- Holds the driven shaft of a small track unit at the rear end of its frame tube.
- Datum: shaft axis, which lies on the tube's centreline; x rearward.
- The tube ends at x = -18. Its bore is 17 high and 7 wide, with extrusion tolerance. M3 bolts pass down through the tube at x = -26 and -40.
- Two 608 bearings (22 mm outside, 7 wide) stand with a 6 mm gap. A loose ring in that gap keeps the outer races apart; an M3 set screw from below must hold it.
- A sprocket turns on each side, its back 11 mm from the middle plane.
- Track pegs pass 26 mm from the axis.
- Track pull: 280 N in the side plane.
- Dry use, 20 a year.

At 20 a year a casting pattern is not worth having, so the block is milled from solid aluminium. Bearing seat and frame joint are one piece, which keeps the shaft square to the tube.

The head is 30 mm round and 20 mm wide. That is exactly two bearings and their gap, and leaves 1 mm to each sprocket. One straight bore of 21.98 mm takes both bearings in a single setting, so they line up; its edges have a lead-in. A tapped M3 hole enters from below for the set screw.

A neck 20 mm high runs to a shoulder at x = -18, which butts on the tube. From there a 30 mm plug, 16.8 x 6.8 mm with chamfered corners, slides into the tube and is crossed by the two bolts.

The plug is weakest at the first bolt hole, where 3.6 mm of width remains. With no help from the tube wall, and the corner chamfers taken off, 280 N × 26 mm over 159 mm³ is 46 MPa, low for 6061-T6.

CAD program (CadQuery, mm):

```python
"""Drive block. Carries the sprocket's bearings; its plug goes into the end of the spine. Drawn with Y up and Z along the shaft"""

import math
import cadquery as cq

LEAD_IN = 0.4
M3_CLOSE = 3.2
SPINE_H, SPINE_W = 20, 10
SPINE_WALL = 1.5
SPINE_REAR = 484
SPROCKET_X = 502
BORE_H, BORE_W = (side - 2 * SPINE_WALL for side in (SPINE_H, SPINE_W))
BEARING_D = 22
HEAD_D, HEAD_W, NECK_H, NECK_R = 30, 20, 20, 7
HEAD_BORE = BEARING_D - 0.02  # N7
BLOCK_SHOULDER = SPINE_REAR - SPROCKET_X
PLUG_L, PLUG_BOLTS, PLUG_CORNER = 30, (-26, -40), 0.8
PLUG_PLAY = 0.2  # the plug is milled this much under the bore of each batch of tube


def head_outline(tail):
    """The round head and the neck that runs from it along X."""
    neck = cq.Workplane("XY").box(abs(tail), NECK_H, HEAD_W).translate((tail / 2, 0, 0))
    return (
        cq.Workplane("XY")
        .cylinder(HEAD_W, HEAD_D / 2)
        .union(neck)
        .edges("|Z")
        .filter(lambda e: 0 < e.Center().x / tail < 0.99 and abs(e.Center().y) > 1)
        .fillet(NECK_R)
    )


def bearing_head(tail):
    """One bore for two 608 bearings, and a tapped hole for the screw that locks the stop between them."""
    lock_screw = cq.Workplane("XZ").circle(3 / 2).extrude(HEAD_D)
    return (
        head_outline(tail)
        .faces(">Z")
        .workplane(origin=(0, 0, 0))
        .hole(HEAD_BORE)
        .edges("%CIRCLE")
        .filter(lambda e: math.isclose(e.radius(), HEAD_BORE / 2))
        .chamfer(LEAD_IN)
        .cut(lock_screw)
    )


def plug_section():
    return (
        cq.Sketch()
        .rect(BORE_H - PLUG_PLAY, BORE_W - PLUG_PLAY)
        .vertices()
        .chamfer(PLUG_CORNER)
        .reset()
    )


head, section = bearing_head(BLOCK_SHOULDER), plug_section()
plug = (
    cq.Workplane("YZ")
    .workplane(offset=BLOCK_SHOULDER)
    .placeSketch(section)
    .extrude(-PLUG_L)
    .faces("<X")
    .edges()
    .chamfer(2 * LEAD_IN)
)
bolts = (
    cq.Workplane("XZ")
    .pushPoints([(x, 0) for x in PLUG_BOLTS])
    .circle(M3_CLOSE / 2)
    .extrude(HEAD_D, both=True)
)

result = head.union(plug).cut(bolts)
```
